We need the pulley that turns a mower's alternator at 3,750 rpm from an engine pulley of 100 mm pitch diameter at 3,000 rpm, by a 13 × 8 mm V-belt of section A. From the belt's middle plane, the shoulder of the 17 mm alternator shaft lies 14 mm up, the underside of the mounting plate, with a 38 mm wide slot for the shaft, 13 mm up, and a sheet cover 16 mm down; the shaft has a 5 × 5 × 12 mm key and an M6 end bolt with a 4 mm head on a washer 24 mm across and 1.5 mm thick. The torque is about 7 N m, dust and clippings get in, and 600 are needed a year.

The speed ratio asks for a pitch diameter of 80 mm. The belt's top lies 3.3 mm outside that, so the pulley is 86.6 mm across. The groove has an included angle of 34° and is 12 mm deep, which leaves the 8 mm belt free of the bottom.

The rim is 20 mm wide, and its lower face is 6 mm above the cover. Washer and bolt head need 5.5 mm, so on that face they would nearly touch. They sit in a recess 32 mm across and 9 mm deep. On the other side a 32 mm boss rises 4 mm, just into the slot, to meet the shaft's shoulder. That leaves 15 mm of bore, enough for the key.

The key presses with 7 / 0.0085 = 820 N on about 14 mm², or 59 N/mm², which aluminium 6061-T6 takes. It turns fast and needs no coating. The keyway is cut afterwards.

The part in build123d (millimetres):

```python
"""Alternator pulley."""

from math import acos, radians, sin, tan
from build123d import *

SMALL_KEYWAY = (5, 2.3)
BELT_W = 13
BELT_PITCH_DOWN = 3.3
GROOVE_ANGLE = 34
PULLEY_D = (100, 80)
PULLEY_W = 20
GROOVE_DEEP = 12
ALTERNATOR_SHAFT = 17
PULLEY_BOSS, PULLEY_RECESS = (32, 4), (32, 9)


def rounded(points):
    """A polygon; a third number rounds that corner."""
    corners = []
    for before, here, after in zip([points[-1], *points], points, [*points[1:], points[0]]):
        p, r = Vector(*here[:2]), (here[2] if len(here) > 2 else 0)
        a, b = (Vector(*before[:2]) - p).normalized(), (Vector(*after[:2]) - p).normalized()
        half = acos(max(-1, min(1, a.dot(b)))) / 2
        corners.append((p + a * (r / tan(half)), p + (a + b).normalized() * (r / sin(half) - r), p + b * (r / tan(half))) if r else (p,))
    edges = []
    for corner, following in zip(corners, [*corners[1:], corners[0]]):
        if len(corner) == 3:
            edges.append(Edge.make_three_point_arc(*corner))
        if (corner[-1] - following[0]).length > 1e-6:
            edges.append(Edge.make_line(corner[-1], following[0]))
    face = Face(Wire(edges))
    return face if face.normal_at().Z > 0 else -face


def turned(profile):
    """A section (radius, height) to revolve about z."""
    return Plane.XZ * rounded(profile)


def keyway(bore, size):
    width, reach = size[0], bore / 2 + size[1]
    return rounded([(0, -width / 2), (reach, -width / 2), (reach, width / 2), (0, width / 2)])


def pulley_rim(pitch_d):
    """From the upper edge through the groove to the lower edge."""
    r, bottom = pitch_d / 2 + BELT_PITCH_DOWN, BELT_W / 2 - GROOVE_DEEP * tan(radians(GROOVE_ANGLE / 2))
    return [(r, PULLEY_W / 2), (r, BELT_W / 2), (r - GROOVE_DEEP, bottom), (r - GROOVE_DEEP, -bottom), (r, -BELT_W / 2), (r, -PULLEY_W / 2)]


bore, half, top = ALTERNATOR_SHAFT / 2, PULLEY_W / 2, PULLEY_W / 2 + PULLEY_BOSS[1]
recess = [(PULLEY_RECESS[0] / 2, -half), (PULLEY_RECESS[0] / 2, PULLEY_RECESS[1] - half), (bore, PULLEY_RECESS[1] - half)]
with BuildPart() as pulley:
    revolve(turned([(bore, top - 0.5), (bore + 0.5, top), (PULLEY_BOSS[0] / 2, top), (PULLEY_BOSS[0] / 2, half), *pulley_rim(PULLEY_D[1]), *recess]), Axis.Z)
    extrude(keyway(ALTERNATOR_SHAFT, SMALL_KEYWAY), amount=PULLEY_W, both=True, mode=Mode.SUBTRACT)

result = pulley.part
```
